Each end of a tube mixer's clamp plate needs a guide that slides on a steel post and carries the locking knob.

The post is 21.8 mm across. The plate is 6 mm thick and reaches 23 mm beyond the post's axis. Three M3 screws come up through it on a 35 mm circle round the post and stand 10 mm above its top face. The knob has an M8 stud, pointing at the post from the outer side, with its axis 20 mm above the plate; the screws lie at 60°, 180° and 300° from it. Tightened with 2 N m at most, the stud presses with 1,250 N.

For loading, the plate is raised until the left post ends 44 mm above it, then swung aside. The left guide alone then carries the clamp, 13 N acting 167.5 mm out, and the plate must pass 9 mm above the right post, 335 mm away.

It is moved daily and wiped with ethanol. 2,000 a year, two per instrument.

The hardest moment comes when the plate hangs on one guide. Play in the bore lets it droop, so the bore should be long. At 44 mm the raised collar ends level with the top of the left post, and any more length would guide nothing.

Between its chamfers the 22 mm bore has 42 mm of straight length and 0.2 mm of play. The far side can droop 0.2 / 42 x 335 = 1.6 mm, well within the 9 mm above the other post. The bore's ends press on the post with 13 x 167.5 / 42 = 52 N.

The collar is turned from 6061 aluminium and bored in one chucking. Hard anodising protects the bore, which slides on steel every day.

An outside diameter of 42 mm keeps it on the plate and gives the stud 10 mm of thread, eight turns of M8. Three M3 holes in the foot are 11.5 mm deep. The bore has a 1.5 mm chamfer at the top and 0.5 mm at the foot.

CAD program (FreeCAD, mm):

```python
"""Collar."""

from math import cos, radians, sin
import FreeCAD as App
import Part
from FreeCAD import Vector

EDGE = 0.5
MINI_M = 3
POST_BORE = 22
COLLAR_PCD = 35
COLLAR_THREAD = 11.5
COLLAR_D, COLLAR_H, COLLAR_MOUTH, KNOB_UP = 42, 44, 1.5, 20
KNOB_M = 8


def ring_of(diameter, count, start=0):
    """Evenly spaced places on a pitch circle."""
    angles = [radians(start + 360 * i / count) for i in range(count)]
    return [Vector(diameter / 2 * cos(a), diameter / 2 * sin(a), 0) for a in angles]


COLLAR_SCREWS = ring_of(COLLAR_PCD, 3, 60)

collar = Part.makeCylinder(COLLAR_D / 2, COLLAR_H)
rims = [e for e in collar.Edges if isinstance(e.Curve, Part.Circle)]
collar = collar.makeChamfer(EDGE, rims)

# post bore, countersunk at both ends
collar = collar.cut(Part.makeCylinder(POST_BORE / 2, COLLAR_H))
for z, mouth, direction in (
    (COLLAR_H, COLLAR_MOUTH, Vector(0, 0, -1)),
    (0, EDGE, Vector(0, 0, 1)),
):
    collar = collar.cut(
        Part.makeCone(POST_BORE / 2 + mouth, POST_BORE / 2, mouth, Vector(0, 0, z), direction)
    )

for place in COLLAR_SCREWS:
    collar = collar.cut(Part.makeCylinder(MINI_M / 2, COLLAR_THREAD, place))

# knob hole, from the bore out through the +x side
collar = collar.cut(
    Part.makeCylinder(KNOB_M / 2, COLLAR_D, Vector(0, 0, KNOB_UP), Vector(1, 0, 0))
)

result = collar.removeSplitter()
Part.show(result)
```
